- Loose hand tool that winds a silicone tube into an opened peristaltic pump head. It takes hold of the rotor, turns it once and tucks the tube in ahead of the rollers.
- Datum: the tube's middle plane, z = 0, on the rotor axis.
- Rotor plate: 47 mm across, from z = 12 to 15 mm, open from above. A 17 mm washer and a 12 mm shaft stand on its middle, the shaft up to z = 25.5 mm.
- Under the plate: three 14 mm rollers on a 16.1 mm radius, with 13.9 mm between neighbours.
- Tube: 9.6 mm outside, soft and easily cut.
- Beside the track, a snap hook of the opened head stands up to z = 15.5 mm. Its near face is 33.65 mm from the axis, and the tool must pass it on its turn.
- With the head closed, the tool must also turn the rotor by a slot in the shaft's end, 3.2 mm wide and 7 mm deep, lying 3 mm inside a 21 mm opening.
- Turning takes an estimated 0.6 N m.
- It gets wet and is wiped with detergent.
- One goes with each pump: 2,000 a year.

Both jobs can be done by one flat outline, so the key is laser-cut from 2 mm stainless 304 and needs no bending. Tumbling and 1 mm corner radii keep its edges from cutting the tube.

A 3.4 mm slot slips over the 3 mm plate. The key stands beside the shaft and washer, on a chord, with its long edge resting on the plate. Below the plate an 18 mm prong reaches in between two rollers. It is 5.5 mm deep, so it ends 1.3 mm above a tube that lies in place and pushes down one that rides higher. Its end is tapered to enter easily. Outside the plate the key reaches only 9 mm past the slot's end up to the hook's height, and widens above it. Pushed home, it passes inside the hook with about 0.6 mm to spare, so it must be held in while it turns.

The tip at the other end is 11 mm wide and 12 mm long. It needs 3 + 7 = 10 mm to reach the bottom of the shaft's slot. Turning there twists it with 600 / (0.29 × 11 × 2²) = 47 MPa, which 304 bears easily.

The grip rises 33 mm above the plate, well past the shaft's end, and has a 7 mm hole.

The model, in CadQuery:

```python
"""Loading key. Its slot goes over the rotor plate and its prong tucks the tube in as it turns the rotor; its tip fits the shaft's slot.

Drawn lying flat, its thickness along z. x = 0 is the slot's closed end and y = 0 the slot's lower edge;
on the rotor +y points up, and y = 0 lies 11.6 mm above the tube's middle plane.
"""

import cadquery as cq

CHASSIS_T = 2
PLATE_T = 3
SHAFT_D = 12

prong, slot, tip = 18, PLATE_T + 0.4, SHAFT_D - 1
outline = [(0, 0), (-prong, 0), (-prong, -2.5), (-11, -5.5), (9, -5.5), (9, 3), (14, 8), (14, 36), (-24, 36),
           (-42, 14 + tip), (-54, 14 + tip), (-54, 14), (-42, 14), (-42, slot), (0, slot)]
key = (
    cq.Workplane("XY")
    .polyline(outline)
    .close()
    .extrude(CHASSIS_T)
    .edges("|Z")
    .fillet(1)
    .faces(">Z")
    .workplane(origin=(4, 26, 0))
    .hole(2 * 3.5)
)

result = key
```
